Design the screw that tightens a cable seal on a sensor, 30,000 a year. It goes into a plastic boss, 21 mm across, with an M16 x 1.5 thread 8 mm deep.

Measured inward from the boss's end face, a loose thrust washer, 14 mm across with a 10.5 hole, waits at 5 mm. The screw has to push it on to 7 mm, which squeezes the rubber behind it by 2 mm round the cable. Cables are 7 to 10 mm thick and may be bent sideways where they leave. Tightening torque is 2 Nm with an ordinary spanner, and the cable can pull with 50 N. Outdoors-type duty: water jets, -25 to +55 °C. The sensor is 30 mm wide, so the head must stay within that.

Tightened, the tip is 7 mm inside the boss, so a 10 mm thread still leaves 3 mm under the head and the head never lands before the seal is squeezed. A 0.8 mm chamfer starts the thread.

2 Nm pushes with about 2 / (0.2 x 0.016 m) = 625 N. Where the thread enters the boss, the ring between its 14.2 mm root and the 10.8 mm bore is about 66 mm², so the stress is near 10 MPa. Glass-filled polyamide carries that easily. It is injection moulded, with split slides for the thread and the core for the bore.

The head is a hexagon, 20 mm across flats and 5.5 high; over its corners it measures 23 mm, inside the sensor's width. The bore starts at 10.5 mm, like the washer, and flares towards 14.5 at the outer end, which gives a bent cable some room. A cable bent sharply sideways lies on the edge at that end and would chafe on a square one, so the edge is rounded with a 1.5 mm radius. This opens the mouth to 17.2 mm; at the flats the wall is 2.8 mm just below the rounding, and 1.3 mm of the end face stays flat outside it.

CAD program (OpenSCAD, mm):

```openscad
// Gland screw. z = 0 at its tip.

$fn = 96;

DRAFT = 1;
PLAY = 0.2;
GLAND_D = 16;
GLAND_L = 10;
GLAND_AF = 20;
GLAND_HEX_H = 5.5;
PASSAGE_D = 10.5;
CHAMFER = 0.8;
EDGE_R = 1.5;  // at the bore's outer end, where a bent cable lies
eps = 0.01;

module shank() {
    r = GLAND_D / 2;
    rotate_extrude()
        polygon([
            [0, 0], [r - CHAMFER, 0], [r, CHAMFER],
            [r, GLAND_L + eps], [0, GLAND_L + eps]
        ]);
}

// Corners on the y axis, flats drafted towards the top.
module head() {
    flat = GLAND_AF / 2;
    translate([0, 0, GLAND_L])
        rotate(90)
            cylinder(
                h = GLAND_HEX_H,
                r1 = flat / cos(30),
                r2 = (flat - GLAND_HEX_H * tan(DRAFT)) / cos(30),
                $fn = 6
            );
}

module passage() {
    r = PASSAGE_D / 2;
    top = GLAND_L + GLAND_HEX_H;
    lean = atan(0.5 / (GLAND_HEX_H - 1));  // the flare's slope below the rounding
    rim = r + 2 + EDGE_R * tan((90 - lean) / 2);  // the rounding ends here on the end face
    rounding = [
        for (k = [12 : -1 : 0])
            let (a = 90 + k * (90 - lean) / 12)
                [rim + EDGE_R * cos(a), top - EDGE_R + EDGE_R * sin(a)]
    ];
    rotate_extrude()
        polygon(concat(
            [
                [0, -eps], [r, -eps], [r, 0],
                [r + PLAY, GLAND_L - 1], [r + 1.5, GLAND_L + 1]
            ],
            rounding,
            [[rim, top + eps], [0, top + eps]]
        ));
}

difference() {
    union() {
        shank();
        head();
    }
    passage();
}
```
